A desktop robot arm turns on a base servo, whose bracket is fixed to a flat base disc. The turntable above must also rest on four adjustable glides, and without a packing piece it sits too low for them. Design that piece.

- Bracket underside: 62.9 × 20 mm. From the turning axis it runs from −21.35 to +41.55 mm along its length, centred across.
- Two M3 studs pass down from the bracket through the disc, at 0 and +33.5 mm.
- With the bracket straight on the disc, the turntable's underside is 48.8 mm above the disc. The glides work from 51.2 to 52.4 mm.
- The servo stalls at 1 N m about the axis.
- Dry indoor use; 150 a year.

The glides need 2.4 to 3.6 mm of packing. One layer of 3 mm acrylic gives 51.8 mm, the middle of their range, and leaves room for sheet that is a little thick or thin. It is laser cut.

The outline follows the bracket, 62.9 × 20 mm, so the whole underside is supported and nothing sticks out. The corners have a 1 mm radius.

Two 3.4 mm holes clear the studs. At stall the studs take 1 N m / 0.0335 m = 30 N each sideways, which the clamped faces and the holes carry easily. The piece is otherwise only squeezed, so it needs no further features.

CAD program (build123d, mm):

```python
"""Base riser."""

from collections import namedtuple
from build123d import *

T = 3  # cast acrylic sheet
CORNER = 1  # radius of outer corners
M3 = 3
M3_HOLE = 3.4
Servo = namedtuple("Servo", "length width ears ear_t pitch_x pitch_y hole up down nose collar_d collar_h spline_d teeth spline_h screw horn_d horn_t horn_circle")
STANDARD = Servo(length=40.4, width=20, ears=54.5, ear_t=2.5, pitch_x=49.5, pitch_y=10, hole=4.4, up=10, down=26.7, nose=10.1,
                 collar_d=13, collar_h=1.6, spline_d=5.9, teeth=25, spline_h=3.8, screw=M3, horn_d=20, horn_t=2.5, horn_circle=14)


def middle(servo):
    return servo.nose - servo.length / 2


EAR_INSERT_AF = 7
FLAT_PLAY = 0.2  # between the hexagon flange of the insert in a servo ear, 7 across flats, and the bracket's end
BRACKET_L, BRACKET_W = STANDARD.pitch_x + EAR_INSERT_AF + 2 * FLAT_PLAY + 2 * T, STANDARD.width
STUD_X = 33.5  # from the axis to the bracket's second stud

with BuildPart() as riser:
    with BuildSketch():
        with Locations((-middle(STANDARD), 0)):
            RectangleRounded(BRACKET_L, BRACKET_W, CORNER)
        with Locations((0, 0), (STUD_X, 0)):
            Circle(M3_HOLE / 2, mode=Mode.SUBTRACT)
    extrude(amount=T)

result = riser.part
```
